At the front end of a roller's welded chassis, two bent side plates meet at a seam on the centreline. They need something solid behind them to bolt to. That is your part, 500 a year.

Heights are above ground, widths from the centreline. The side plates' inner face is flat out to 220 on either side. Their M10 bolts come through at 20 and 60 out, 548 high, and at 103 and 192 out, 454 high, on both sides. Their lower edge is at 434. In the middle they have a towing notch 78 to either side and up to 502, which must stay open for a shackle.

Behind you, the deck (556 to 566 high) and the 25 mm centre spine will be cut to meet your back face. Hood hinges hang behind the side plates from 114 to 202 out, down to 578. The end gets knocked against trench walls and is always muddy.

Eight M10 threads in one flat plate settle most of this part. It is 10 mm S355, so each bolt has a full diameter of thread, and it is tapped after welding so that the holes match the finished chassis.

The bolts at 20 and 60 sit on both sides of the seam, so both side plates are pulled against the same face and stay flush.

The outline is an arch, laser-cut. Its notch is 80 to either side and 504 high, 2 clear of the side plates' notch, so a shackle touches the replaceable plates and not this one. The lower edge lies 2 inside theirs for the same reason. The legs reach 214 out, short of where the side plates begin to bend. The top stops at 575, 3 under the hinges and 9 above the deck, which leaves a ledge for the weld. Corners are rounded to 6.

The model, in CadQuery:

```python
"""Front end plate."""

import cadquery as cq

FRONT = 1
REAR = -1
CORNER_X = 226
END_Z, TOW_NOTCH = {FRONT: 434, REAR: 405}, {FRONT: (78, 502), REAR: (62, 477)}
END_BOLTS = {FRONT: [(20, 548), (60, 548), (103, 454), (192, 454)], REAR: [(20, 573), (60, 573), (158, 573), (130, 427), (192, 427)]}
DECK_T = 10
RAIL_T = 10
DECK_Z = 556
DECK_TOP = DECK_Z + DECK_T


def mirrored(points):
    """A half outline or hole pattern with its other half, about x = 0."""
    return [*points, *[(-x, y) for x, y in points[::-1] if x]]


half = FRONT

notch, notch_z = TOW_NOTCH[half]
top = {FRONT: DECK_TOP + 9, REAR: DECK_TOP + 26}[half]
end = (
    cq.Workplane("XY")
    .polyline(mirrored([(notch + 2, notch_z + 2), (notch + 2, END_Z[half] + 2), (CORNER_X - 12, END_Z[half] + 2), (CORNER_X - 12, top)]))
    .close()
    .extrude(RAIL_T)
    .edges("|Z")
    .fillet(6)
    .faces(">Z")
    .workplane(origin=(0, 0, 0))
    .pushPoints(mirrored(END_BOLTS[half]))
    .hole(10)
)

result = end
```
